Closes the rear of a servo motor's frame, holds the rear bearing and carries the encoder. Datum: joint face with the frame, rearward positive. Angles run counter-clockwise from the right, seen from the rear.

- Frame: bore 116 mm, 7 deep, sealed by an O-ring of 1.5 cord.
- Bearing 47 x 14, from -9 to 5. It must slide as the motor warms, with a wave washer in 2 mm behind it. Up to 160 N across.
- Encoder: a 23.95 mm pilot enters from the rear as far as 8. Three M3 studs, 6 long, on radius 39.5 at 30, 150 and 270°.
- Four M6 bolts arrive from the front on radius 66 at 30, 120, 210 and 300°, and reach 9.9.
- Encoder cover: centred by its 120 mm bore, joint at 11. Four M4 screws on radius 66 at 61, 151, 241 and 331° reach 7.5 into the bracket.
- Keep within 130 square, except for a strip 42 wide that may rise to 68 on top.
- About 100 °C; 6,000 a year.

With this many bosses and seats on one plate, die casting in A380 suits 6,000 a year. Only the fits and joint faces are turned, with 0.6 mm of stock.

The bearing is longer than the plate, so its boss reaches 10 mm forward into the motor. The boss is about 56 across, which leaves over 4 mm round a 47 H7 seat in which the bearing can slide. The seat's floor lies at 7, for the washer, and a 24 mm bore behind it centres the encoder.

The web is about 4 mm thick and stiffened by six radial ribs; three of them run into the bosses for the encoder's studs. Those threads are blind, so they open no path into the motor. The M6 holes are tapped right through the 11 mm plate, and the bolts use 9.9 of it, over one and a half diameters.

A 115.97 spigot, 6 long, carries the O-ring's groove. On the other side a lip of 119.9, 3 high, centres the cover.

CAD program (build123d, mm):

```python
"""Rear bracket."""

from math import cos, radians, sin, tan
from build123d import *

THREADS = {2: (0.4, 1.6, 2.4), 2.5: (0.45, 2.05, 2.9), 3: (0.5, 2.5, 3.4), 4: (0.7, 3.3, 4.5), 6: (1, 5, 6.6)}
DRILL_POINT = 140
STOCK = 0.6  # on the machined faces of die castings
DRAFT, CORE_DRAFT, CAST_R = 1.5, 3, 0.55
LEAD_IN = 0.5
O_GROOVE_W = 2
O_RING_FIT = 1.15
FLANGE = 130
RIM_WALL = 3
POCKET_WALL = 2.5
CORING_R = 59
CORING_FLOOR = 3.5
BOLT_R, BOLT_ANGLE = 66, 30
FRAME_AT, FRAME_L = 14, 193
HALF = 64.5
RIB_PITCH, RIB_W, RIBS = 7.6, 2.4, 11
ARM = RIB_PITCH * (RIBS - 1) / 2 + RIB_W / 2
SPIGOT_SEAT_D = 116
SPIGOT_D = 115.97
SPIGOT_L = 6
SPIGOT_BORE = 110
O_GROOVE_D = SPIGOT_SEAT_D - 2 * O_RING_FIT
O_GROOVE_FROM = 2
REAR_BEARING, REAR_BEARING_AT = (20, 47, 14, 28.6), 198  # 6204
BEARING_SLIDE = 0.02
REAR_BEARING_END = REAR_BEARING_AT + REAR_BEARING[2]
WAVE_ROOM = 2
REAR_AT, REAR_T, CASTING_R = FRAME_AT + FRAME_L, 11, 63.5
REAR_WEB, REAR_BOSS_D, REAR_BOSS_L, TRAY_D = 3.5, 56, 10, 115
LIP_D = 119.9
LIP_L = 3
STRIP_W = 42
STRIP_TOP = 67.7
EAR_FROM = 25.5
COVER_SCREW_ANGLE = 61
MOUNT_R = 39.5
MOUNT_ANGLES = (30, 150, 270)
MOUNT_TAP = 7
NOSE_SEAT_D = 24
UP = (Align.CENTER, Align.CENTER, Align.MIN)
DOWN = (Align.CENTER, Align.CENTER, Align.MAX)


def polar(r, angle):
    return r * cos(radians(angle)), r * sin(radians(angle))


def lean(length, angle):
    return length * tan(radians(angle))


def around(r, angles, z=0):
    """Places on a circle, each with its x pointing outward."""
    return [Location((*polar(r, a), z), (0, 0, a)) for a in angles]


def quarters(first):
    return [first + 90 * k for k in range(4)]


def polygon(points, plane=Plane.XY):
    """A closed sketch through (u, v) or (u, v, corner radius)."""
    with BuildSketch(plane) as sketch:
        with BuildLine():
            Polyline([p[:2] for p in points], close=True)
        make_face()
        for u, v, radius in (p for p in points if len(p) == 3):
            fillet(sketch.vertices().sort_by_distance((u, v, 0))[0], radius)
    return sketch.sketch


def section(points):
    """Half of a round piece, through (radius, z)."""
    return polygon(points, Plane.XZ)


def tapped_hole(d, depth):
    """A blind thread below z = 0, with its tap drill 1.5 pitches deeper."""
    pitch, drill, _ = THREADS[d]
    floor = -depth - 1.5 * pitch
    with BuildPart() as hole:
        revolve(section([(0, 0), (d / 2, 0), (d / 2, -depth), (drill / 2, -depth), (drill / 2, floor),
                         (0, floor - lean(drill / 2, 90 - DRILL_POINT / 2))]), Axis.Z)
    return hole.part


def body_outline(z, top=HALF):
    """The casting's outline: a barrel with four arms, and the strip above, which rises to y = top."""
    with BuildSketch(Plane.XY.offset(z)) as sketch:
        Circle(CASTING_R)
        Rectangle(2 * HALF, 2 * ARM)
        Rectangle(2 * ARM, 2 * HALF)
        if top > HALF:
            Rectangle(STRIP_W, top, align=(Align.CENTER, Align.MIN))
        fillet(sketch.vertices(), 1.2)
    return sketch.sketch


def spigot_contour(face, way):
    """A bracket's spigot from its tip to the joint face at z = face; it points along way."""
    r = SPIGOT_D / 2
    return [(r - LEAD_IN, face + way * SPIGOT_L), (r, face + way * (SPIGOT_L - LEAD_IN)), (r, face)]


def spigot_cut(face, way):
    """What the lathe takes off round a spigot, with the O-ring's groove."""
    near, far, tip = (face + way * z for z in (O_GROOVE_FROM, O_GROOVE_FROM + O_GROOVE_W, SPIGOT_L))
    *nose, root = spigot_contour(face, way)
    return section([(SPIGOT_BORE / 2 - 2, tip), *nose, (SPIGOT_D / 2, far), (O_GROOVE_D / 2, far), (O_GROOVE_D / 2, near),
                    (SPIGOT_D / 2, near), root, (FLANGE, face), (FLANGE, tip + way * 2), (SPIGOT_BORE / 2 - 2, tip + way * 2)])


BOLT_ANGLES = quarters(BOLT_ANGLE)
COVER_SCREW_ANGLES = quarters(COVER_SCREW_ANGLE)


def rear_bracket_casting():
    spigot, bore, boss, seat = SPIGOT_D / 2 + STOCK, SPIGOT_BORE / 2, REAR_BOSS_D / 2, REAR_BEARING[1] / 2 - STOCK
    back, lip, tip, nose = REAR_T + STOCK, REAR_T + LIP_L + STOCK, -SPIGOT_L - STOCK, -REAR_BOSS_L - STOCK
    floor, hole, tray = REAR_BEARING_END + WAVE_ROOM - REAR_AT - STOCK, NOSE_SEAT_D / 2 - STOCK, TRAY_D / 2
    with BuildPart() as room:  # the tray behind the web, less its ribs and the bosses of the encoder's mounts
        revolve(section([(boss + 0.3, REAR_WEB, 1.5), (tray - 0.6, REAR_WEB, 1.5), (tray, lip), (boss - 0.3, lip)]), Axis.Z)
        with BuildSketch(Plane.XY.offset(REAR_WEB - 1)):
            with Locations(around((boss + tray) / 2, range(30, 360, 60))):
                Rectangle(tray - boss + 4, RIM_WALL)
        extrude(amount=REAR_T - REAR_WEB - 1, taper=CORE_DRAFT, mode=Mode.SUBTRACT)
        with Locations(around(MOUNT_R, MOUNT_ANGLES, REAR_WEB - 1)):
            Cone(3.8, 3.4, back - REAR_WEB + 1, align=UP, mode=Mode.SUBTRACT)
    with BuildPart() as casting:
        extrude(body_outline(-STOCK, STRIP_TOP), back + STOCK, taper=DRAFT)
        revolve(section([(0, nose), (boss - 0.3, nose), (boss + 0.2, -STOCK, 1.5), (bore - 0.4, -STOCK, 1.5), (bore, tip), (spigot, tip),
                         (spigot + 0.25, -STOCK), (LIP_D / 2 + STOCK + 0.2, -STOCK), (LIP_D / 2 + STOCK + 0.2, back), (LIP_D / 2 + STOCK, lip),
                         (tray - 1, lip), (tray - 1, back), (0, back)]), Axis.Z)
        add(room.part, mode=Mode.SUBTRACT)
        revolve(section([(0, nose), (seat + 0.2, nose), (seat - 0.55, floor, 1), (hole - 0.3, floor), (hole, back), (0, back)]), Axis.Z, mode=Mode.SUBTRACT)
        with BuildSketch(Plane.XY.offset(-STOCK)) as coring:  # cored out under the frame's end, between the bolts
            Rectangle(2 * (HALF - POCKET_WALL), 2 * EAR_FROM)
            Rectangle(2 * EAR_FROM, 2 * (HALF - POCKET_WALL))
            Circle(CORING_R, mode=Mode.SUBTRACT)
            fillet(coring.vertices(), 1.2)
            for bolt, screw in zip(BOLT_ANGLES, COVER_SCREW_ANGLES):
                SlotArc(Edge.make_circle(CORING_R + 1.3, start_angle=bolt + 4, end_angle=screw - 0.5), 2.6)
        extrude(amount=back - CORING_FLOOR, taper=CORE_DRAFT, mode=Mode.SUBTRACT)
        fillet(casting.edges(Select.LAST).group_by(Axis.Z)[-1], CAST_R)
        with Locations(around(BOLT_R, BOLT_ANGLES, back)):  # cored leads for the tap drills
            Cone(1.9, 2.35, REAR_T - 1, align=DOWN, mode=Mode.SUBTRACT)
        with Locations(around(BOLT_R, COVER_SCREW_ANGLES, back)):
            Cone(1.15, 1.55, REAR_T - 2.5, align=DOWN, mode=Mode.SUBTRACT)
    return casting.part


REAR_SEAT_R, WAVE_SEAT = (REAR_BEARING[1] + BEARING_SLIDE) / 2, REAR_BEARING_END + WAVE_ROOM - REAR_AT
REAR_SEAT_CONTOUR = [(REAR_SEAT_R + LEAD_IN, -REAR_BOSS_L), (REAR_SEAT_R, LEAD_IN - REAR_BOSS_L), (REAR_SEAT_R, WAVE_SEAT), (NOSE_SEAT_D / 2, WAVE_SEAT)]
NOSE_SEAT_CONTOUR = [(NOSE_SEAT_D / 2 + LEAD_IN, REAR_T), (NOSE_SEAT_D / 2, REAR_T - LEAD_IN)]
LIP_CONTOUR = [(LIP_D / 2 - LEAD_IN, REAR_T + LIP_L), (LIP_D / 2, REAR_T + LIP_L - LEAD_IN), (LIP_D / 2, REAR_T)]

beyond, inside = REAR_T + 2 * LIP_L, TRAY_D / 2 - 2
with BuildPart() as bracket:
    add(rear_bracket_casting())
    revolve(spigot_cut(0, -1), Axis.Z, mode=Mode.SUBTRACT)
    revolve(section([(0, -REAR_BOSS_L - 1), (REAR_BOSS_D / 2 + 1, -REAR_BOSS_L - 1), (REAR_BOSS_D / 2 + 1, -REAR_BOSS_L), *REAR_SEAT_CONTOUR,
                     *NOSE_SEAT_CONTOUR[::-1], (inside, REAR_T), (inside, REAR_T + LIP_L), *LIP_CONTOUR, (FLANGE, REAR_T), (FLANGE, beyond),
                     (0, beyond)]), Axis.Z, mode=Mode.SUBTRACT)
    with Locations(around(BOLT_R, BOLT_ANGLES, REAR_T)):
        Hole(6 / 2)  # M6
    with Locations(around(BOLT_R, COVER_SCREW_ANGLES, REAR_T)):
        Hole(4 / 2)  # M4
    with Locations(around(MOUNT_R, MOUNT_ANGLES, REAR_T)):
        add(tapped_hole(3, MOUNT_TAP), mode=Mode.SUBTRACT)

result = bracket.part
```
